What it does: it is the middle piece of a universal joint in a robot finger, between a pull rod and a crank.

- Datum: the upper pin's axis.
- Upper pin: 2.5 mm, hardened, fixed in the crank's fork, whose gap is 4.1 mm. The link turns on it.
- Lower pin: 2 mm, hardened, 3.7 mm below and at right angles. It is 4.5 mm long, with 0.2 mm bevels at its ends. It is fixed in the rod's eye, which is 1.9 mm thick and reaches 1.97 mm from the pin as it swings.
- The upper joint rocks whenever the finger bends, the lower one only when it is swung aside. Both are greased once at assembly.
- Load: 168 N along the link in a straight finger, 270 N with the knuckle at 90°, for about 2 s at a time.
- Needed: 100 a year.

Both pins turn in this small piece, and there is no room for bushes, so the link itself is the bearing. That calls for phosphor bronze. It is turned to 4.5 mm diameter, then flatted, slotted, cross-drilled and parted off.

The flats leave it 4 mm wide, with 0.05 mm on each side in the crank's fork. A 2 mm slot from below takes the rod's eye and ends 2.05 mm above the lower pin, just clear of the swinging eye. The holes are 0.03 mm over their pins.

At 270 N the upper hole bears 270 / (2.5 × 4) = 27 MPa. The lower pin's bevelled ends leave 2.1 mm of it in the two cheeks, which bear 270 / (2 × 2.1) = 64 MPa. When the finger is swung aside the pull also tilts the link, and I estimate 75 MPa at the upper bore's edges, a wear point to be tested. The weakest section lies beside the lower hole: 2.4 mm², or about 110 MPa.

CAD program (FreeCAD, mm):

```python
"""Cross link."""

import FreeCAD as App
import Part
from FreeCAD import Vector

PIN = 2
STOUT_PIN = 2.5
FREE = 0.03
PIN_FREE = PIN + FREE
STOUT_FREE = STOUT_PIN + FREE
LEAD_IN = 0.3  # chamfer round the lower end
HALF = 12
FORK = 2
CROSS_L, CROSS_D, CROSS_W, CROSS_TIP, CROSS_BEVEL = 3.7, 4.5, 4, 2.1, 1
CROSS_SLOT = 2.05 - CROSS_L
X = Vector(1, 0, 0)
Y = Vector(0, 1, 0)
Z = Vector(0, 0, 1)


def brick(xs, ys, zs):
    size = [abs(b - a) for a, b in (xs, ys, zs)]
    return Part.makeBox(*size, Vector(min(xs), min(ys), min(zs)))


def peg(at, along, d, length):
    return Part.makeCylinder(d / 2, length, Vector(*at), along)


def spun(*points):
    """A turned shape about Z, from (radius, z) points."""
    corners = [Vector(x, 0, z) for x, z in points]
    section = Part.Face(Part.makePolygon(corners + corners[:1]))
    return section.revolve(Vector(0, 0, 0), Z, 360)


def make_cross_link():
    r, top, foot = CROSS_D / 2, CROSS_TIP, -CROSS_L - CROSS_TIP
    link = spun((0, top), (r - CROSS_BEVEL, top), (r, top - CROSS_BEVEL), (r, foot + LEAD_IN), (r - LEAD_IN, foot), (0, foot))
    for s in (-1, 1):
        link = link.cut(brick((s * CROSS_W / 2, s * (r + 1)), (-r - 1, r + 1), (foot - 1, top + 1)))
    link = link.cut(brick((-r - 1, r + 1), (-FORK / 2, FORK / 2), (foot - 1, CROSS_SLOT)))
    link = link.cut(peg((-HALF, 0, 0), X, STOUT_FREE, 2 * HALF))
    link = link.cut(peg((0, -r - 1, -CROSS_L), Y, PIN_FREE, CROSS_D + 2))
    return link.removeSplitter()


result = make_cross_link()
Part.show(result)
```
